Inside a robot's body, loose leads run beside a row of open gears. Keep them apart. x is from the front axle, y from the centre, z from the floor.

- Seven gears, 51 over the tips, stand at x 0 to 288, every 48, at z 52, between y 17 and 27. The end gears have 32 mm hubs down to y 9; pins stand out to y 15.8, up to z 64. The room's walls are at y 28 and -28, its ends at x -30 (-40 above z 74) and 318, with 7.5 mm corners.
- A bevel wheel at x 48, 52 across, reaches inward to y 3.6. Its pinion, 34 across, lies along y -6 and z 52.
- The motor, 42 in diameter, lies on the same line behind x 91. Its bracket, x 76 to 91, reaches y 15 and z 69. Two screw heads on it, 8.5 across, stand up to z 74 at x 85, y -23.2 and 11.2.
- M3 threads at z 69: x 80 and 87, y -11; x 256, y -9.7.
- Other units cover the gears from above between x -2 and 120, from z 79 up. A sensor, 20 across, lies over the front gear from x -40 to -16, down to z 80.6. A board's edge is at y 13.5, x 216 to 293, z 74.5.
- Leads to the front must cross the bevel gears. Some grease, no load; 40 a year.

The guard has to dodge hubs, a motor and a board, and it carries only leads. In sheet metal it would be several folded pieces. I print it in one from PA12 powder, with 1.5 mm walls and no tooling.

The long wall stands at y 14 to 15.5. That leaves 1.5 mm to the gears and 0.5 mm to the board. The pins are only 0.3 mm off, about what a print may be out, but they don't turn, so a touch does no harm. Its lower edge is at z 62, above the widest part of the motor, and a 35 mm notch clears the rear gear's hub. Toward the front it steps in to y 1, round the bevel wheel.

There a tray at z 70 passes over the pinion, which reaches z 69, and carries the leads. Roofs at z 78.5 close the top over the gears where nothing else covers them, 1 mm above the teeth.

Two screws hold the tray on the motor bracket. The third sits on a tongue at x 256, so the 334 mm length is held at two places well apart. Pads 1 mm high lift the tray off the bracket.

The model, in CadQuery:

```python
"""Gear guard."""

import cadquery as cq

AXLE_Z = 52  # height of the gears' axes
GEAR_M = 1.5
GEAR_TEETH = 32
GEAR_STEP = GEAR_M * GEAR_TEETH
WHEELBASE = 6 * GEAR_STEP
AXLES_X = (0, WHEELBASE)
SPLIT = 74
ROOM_Y = 28
MOTOR_X = 91
MOTOR_Y = -6
BRACKET_TOP = 69
SHIELD_X, SHIELD_Y, SHIELD_Z, SHIELD_T, TRAY_X, TRAY_Y, TRAY_Z = (-22, 312.5), 14, (62, 78.5), 1.5, 24, 1, 70  # the gear guard
MANIFOLD_X = (68, 120)
SINK_X = (250.5, 261.5)
CONVERTER_Y = -9.7
METRIC = {1.6: (0.35, 1.8, 3, 1.5), 2: (0.4, 2.4, 3.8, 1.5), 2.5: (0.45, 2.9, 4.5, 2), 3: (0.5, 3.4, 5.5, 2.5),
          4: (0.7, 4.5, 7, 3), 5: (0.8, 5.5, 8.5, 4), 6: (1, 6.6, 10, 5), 8: (1.25, 9, 13, 6)}

SHIELD_SCREWS = [(MOTOR_X - 11, MOTOR_Y - 5), (MOTOR_X - 4, MOTOR_Y - 5), (sum(SINK_X) / 2, CONVERTER_Y)]


def block(x0, x1, y0, y1, z0, z1):
    return cq.Workplane("XY", origin=(x0, y0, z0)).box(x1 - x0, y1 - y0, z1 - z0, centered=False)


def rods(points, diameter, length):
    """Upright rods that stand on the bracket's top."""
    return cq.Workplane("XY", origin=(0, 0, BRACKET_TOP)).pushPoints(points).circle(diameter / 2).extrude(length)


(x0, x1), (skirt, top), t, back = SHIELD_X, SHIELD_Z, SHIELD_T, MOTOR_X - 0.3

# walls the leads and boards off from the spur gears, and carries the leads over the bevel gears
walls = (
    block(x0, TRAY_X + t, SHIELD_Y, SHIELD_Y + t, TRAY_Z, top)
    .union(block(TRAY_X, TRAY_X + t, TRAY_Y, SHIELD_Y, TRAY_Z, top))
    .union(block(TRAY_X, back, TRAY_Y, TRAY_Y + t, TRAY_Z, top))
    .union(block(back, MOTOR_X + 1 + t, TRAY_Y, SHIELD_Y + t, SPLIT - 1, top))
    .union(block(MOTOR_X + 1, x1, SHIELD_Y, SHIELD_Y + t, skirt, top))
    .cut(cq.Workplane("XZ", origin=(AXLES_X[1], 0, AXLE_Z)).circle(35 / 2).extrude(-ROOM_Y))
)

tray = block(TRAY_X, back, 0.5 - ROOM_Y, TRAY_Y + t, TRAY_Z, TRAY_Z + t).cut(
    block(MOTOR_X - 11.5, MOTOR_X, -ROOM_Y, MOTOR_Y - 12, TRAY_Z, TRAY_Z + t)
)

guard = (
    walls
    # between these roofs, other units cover the gears
    .union(block(x0, -4, SHIELD_Y, ROOM_Y - 0.7, top, top + t))
    .union(block(MANIFOLD_X[1] + 2, x1, SHIELD_Y, ROOM_Y - 0.7, top, top + t))
    .union(tray)
    .union(block(SINK_X[0] + 1, SINK_X[1] - 1, CONVERTER_Y - 4.5, SHIELD_Y + t, TRAY_Z, TRAY_Z + t))
    .union(rods(SHIELD_SCREWS, 6.6, TRAY_Z - BRACKET_TOP))
    .cut(rods(SHIELD_SCREWS, METRIC[3][1], TRAY_Z + t - BRACKET_TOP))
)

result = guard
```
